- Supports the end of a gear axle in a glass-filled nylon cover. Each servo has two, so 60,000 a year.
- Datum: the face of the cover's boss. The hole in it is 4.0 mm across and 1.6 mm deep; its mouth narrows from 4.4 mm to that over the first 0.3 mm.
- One bush takes a fixed steel pin, 1.99 mm, reaching 1.4 mm into the hole, with 178 N sideways at stall.
- The other takes a turning steel spindle, 1.98 mm, reaching 1.3 mm in, with 61 N at stall and up to 840 rpm, greased.
- Both ends have 0.3 mm chamfers, and enter blind as the cover goes on.
- Gears turn 0.3 mm below the boss face.
- One part should do for both places.

The fixed pin sets the pressure. It touches about 0.9 mm of bore, so 178 / (2 × 0.9) = 99 MPa, which nylon would not hold for long. A bush spreads it: over 4 mm of diameter and about 1.15 mm of full contact, the cover sees 39 MPa.

Brass C360 also suits the turning spindle, at 61 / (2 × 0.8) = 38 MPa with grease. It cuts freely, so the bush is turned, knurled and reamed from bar.

The bore is 2.0 mm, which gives 0.01 mm of play to the pin and 0.02 mm to the spindle. Chamfers of 0.3 mm at both ends guide the axles in, and let the bush be pressed either way round.

Over the knurl it is 4.08 mm, 0.08 mm tight in the cover. At 1.7 mm long it stands 0.1 mm proud of the boss, and stays 0.2 mm clear of the gears.

The part in CadQuery (millimetres):

```python
"""Pin bush. Its knurl is drawn plain.
z = 0 is its end toward the gears, 0.1 mm outside the boss face; z runs into the hole."""

import cadquery as cq

LEAD = 0.3                          # lead-in chamfers
GEAR_EDGE = 0.15
BUSH_BORE = 2
BUSH_D = 4
BUSH_L = 1.7
BUSH_PRESS = 0.08


def half_section(points):
    """A turned shape's section from (diameter, z) points, to be revolved about z."""
    return cq.Workplane("XZ").polyline([(d / 2, z) for d, z in points]).close()


def ring_section(bore, outside, length, c=GEAR_EDGE):
    """A bored blank from z = 0 to length; outside is its profile, and the bore is chamfered by c at both ends."""
    return half_section([(bore + 2 * c, 0), *outside, (bore + 2 * c, length), (bore, length - c), (bore, c)])


def plain_profile(d, length, c=GEAR_EDGE):
    return [(d - 2 * c, 0), (d, c), (d, length - c), (d - 2 * c, length)]


BUSH_PROFILE = plain_profile(BUSH_D + BUSH_PRESS, BUSH_L)

result = ring_section(BUSH_BORE, BUSH_PROFILE, BUSH_L, LEAD).revolve(360, (0, 0, 0), (0, 1, 0))
```
